This is a compound gear for a 3:1 stage in a toy-sized gearbox. The same part is used twice in each product, so 200,000 a year. One copy runs free on a 2 mm pin. The other is pressed on a 2.2 mm knurled shaft and stops against a collar 3.6 mm across.

Take z = 0 at the gear's underside. The driving pinion has 12 teeth and runs from z 3.5 to 7.5 or higher. The driven wheel has 36 teeth and covers z 0.5 to 3.5, or to 3 for the free copy. Both are module 0.5, 20 degrees, at 12 mm centres, with profile shifts of +0.3 and -0.3. Fixed thrust faces, 4.4 mm across or a little more, stand at z -0.15 and, for the free copy, at 6.65. The collar's face is at 6.5.

The driven wheel takes 65 mN m in use and 220 at a stall. Speeds reach 890 rpm, greased.

The stage needs a 36-tooth wheel over a 12-tooth pinion, moulded as one piece in acetal, which runs well on steel with grease. The shifts mirror those of the mates: +0.3 thickens the small pinion's teeth, and -0.3 keeps the centres at 12 mm.

The pinion is 4 mm tall, so the wheel above it clears the driven wheel by 0.5 mm. The wheel is 2.5 mm wide, which brings the top to 6.5 mm. At a stall the pinion teeth carry 220/9 = 24 N over 3 mm of face, or 24/(3 × 0.5 × 0.33) = 48 MPa (form factor 0.33), below acetal's yield near 65.

A single bore of 2.16 mm serves both uses: it runs free on the 2 mm pin and grips the 2.2 mm shaft. Both mouths have a lead-in for the press. The web is sunk 1 mm on top, which leaves a raised hub for the collar or thrust face and keeps the gate's stub clear of both.

CAD program (CadQuery, mm):

```python
"""Reduction gear. It runs free on a pin, or is pressed on the take-off shaft, whose knurl lies under the wheel only."""

from math import acos, cos, degrees, pi, radians, sin, tan
import cadquery as cq


def polar(radius, angle):
    return (radius * cos(radians(angle)), radius * sin(radians(angle)))


PRESS = 0.08
LEAD_IN = 0.3
MODULE, PINION_TEETH, WHEEL_TEETH, SHIFT, BACKLASH, PRESSURE_ANGLE = 0.5, 12, 36, 0.3, 0.16, 20  # shift and backlash in modules
PINION_W = 4
GEAR_W = 2.5
TAKE_OFF_D = 2.2
GEAR_BORE = TAKE_OFF_D - PRESS / 2


def turned(profile):
    """Revolves a profile of (radius, z) points about the Z axis."""
    return cq.Workplane("XZ").polyline(profile).close().revolve(360, (0, 0, 0), (0, 1, 0))


def half_tooth(teeth, module, shift, radius):
    """Half the angle that an involute tooth takes at a radius, in degrees."""
    pressure = radians(PRESSURE_ANGLE)
    roll = acos(min(module * teeth / 2 * cos(pressure) / radius, 1))
    thickness = pi / 2 + 2 * shift * tan(pressure) - BACKLASH / 2
    return degrees(thickness / teeth + tan(pressure) - pressure - tan(roll) + roll)


def flank(teeth, module, shift, addendum=1):
    """Root, start of the involute, middle and tip of a flank, as (radius, angle)."""
    pitch = module * teeth / 2
    root, tip = pitch + module * (shift - 1.25), pitch + module * (shift + addendum)
    start = max(pitch * cos(radians(PRESSURE_ANGLE)), root + module / 4)
    return [(r, half_tooth(teeth, module, shift, r)) for r in (root, start, (start + tip) / 2, tip)]


def spur(teeth, shift, z):
    """The outline of a spur gear at height z, with a tooth on +x."""
    side, step = flank(teeth, MODULE, shift), 360 / teeth
    root, root_angle = side[0]
    outline = cq.Workplane("XY", origin=(0, 0, z)).moveTo(*polar(root, -root_angle))
    for k in range(teeth):
        rise = [polar(r, k * step - a) for r, a in side]
        fall = [polar(r, k * step + a) for r, a in reversed(side)]
        outline = (
            outline.lineTo(*rise[1])
            .threePointArc(rise[2], rise[3])
            .lineTo(*fall[0])
            .threePointArc(fall[1], fall[2])
            .lineTo(*fall[3])
            .lineTo(*polar(root, (k + 1) * step - root_angle))
        )
    return outline.close()


top = PINION_W + GEAR_W
pinion = spur(PINION_TEETH, SHIFT, 0).extrude(PINION_W)
wheel = spur(WHEEL_TEETH, -SHIFT, PINION_W).extrude(GEAR_W)
recess = turned([(2.8, top), (3, top - 1), (6.6, top - 1), (6.8, top)])

# A bore on the axis for a shaft, with a lead-in at each mouth.
bore_r = GEAR_BORE / 2
bore = turned([
    (0, 0),
    (bore_r + LEAD_IN, 0),
    (bore_r, LEAD_IN),
    (bore_r, top - LEAD_IN),
    (bore_r + LEAD_IN, top),
    (0, top),
])

result = pinion.union(wheel).cut(recess).cut(bore)
```
